At the centre of a fan's ABS front grille is a round groove for a decorative ring, the one bright, metallic-looking accent on a plain body. Datum: the floor of the groove, on the fan's axis.

- The groove runs from 13.75 to 17.65 mm radius. It is 2.2 mm deep at its inner side and 2 mm at its outer side.
- Its floor is 2 mm thick and may be pierced.
- Behind the floor, the nearest spinning part is 11.5 mm away.
- The ring must look continuous from the front, with no visible fixing, and must not rattle at 2,500 rpm or come loose in a child's hands.
- Fingers will touch it, so no sharp edges.
- It adds next to nothing to the mass.
- 200,000 a year.

A metal ring would shine by itself but weigh more and need a separate fixing. I mould this one in a plating grade of ABS and plate it bright copper, 15 µm thick, so that pegs can be part of it. Bare copper would soon tarnish under fingers, so the front is then sprayed with a clear lacquer.

The ring spans 13.9 to 17.5 mm radius, 0.15 mm clear of the groove at each side for the plating and scatter. Its front is a shallow arch: within 0.1 mm of the groove's edges at both sides, and 2.6 mm high in the middle. That catches light from any side and leaves no edge to feel.

Three pegs of 1.8 mm on a 15.7 mm radius pass through the 2 mm floor. Their ends are melted into heads of 3.3 × 0.8 mm, which hold without glue or rattle and stay over 10 mm from the spinning part. The pegs are masked during plating, since copper would hinder the melting. The ring is gated on the tip of one peg, where the staking melts the mark away.

The model, in CadQuery:

```python
"""Trim ring. As moulded, its pegs are straight and longer by what makes their heads."""

import cadquery as cq

GRILLE_Z = 17
HUB_Z = 21
TRIM_IN, TRIM_OUT, TRIM_Z = 13.9, 17.5, 19
PEGS, PEG_D, PEG_HEAD_D, PEG_HEAD_H = 3, 1.8, 3.3, 0.8  # heat staked
staked = True

middle, height = (TRIM_IN + TRIM_OUT) / 2, HUB_Z - TRIM_Z
ring = (
    cq.Workplane("XZ")
    .moveTo(TRIM_IN + 0.05, height + 0.2)
    .lineTo(TRIM_IN, 0)
    .lineTo(TRIM_OUT, 0)
    .lineTo(TRIM_OUT - 0.05, height - 0.1)
    .threePointArc((middle, height + 0.6), (TRIM_IN + 0.05, height + 0.2))
    .close()
    .revolve(360, (0, 0, 0), (0, 1, 0))
)
pegs = (
    cq.Workplane("XY")
    .polarArray(middle, 90, 360, PEGS)
    .circle(PEG_D / 2)
    .extrude(GRILLE_Z - TRIM_Z)
)
d = PEG_HEAD_D if staked else PEG_D
heads = (
    cq.Workplane("XY", origin=(0, 0, GRILLE_Z - TRIM_Z))
    .polarArray(middle, 90, 360, PEGS)
    .circle(d / 2)
    .extrude(-PEG_HEAD_H * (PEG_HEAD_D / d) ** 2)
)

result = ring.union(pegs).union(heads)
```
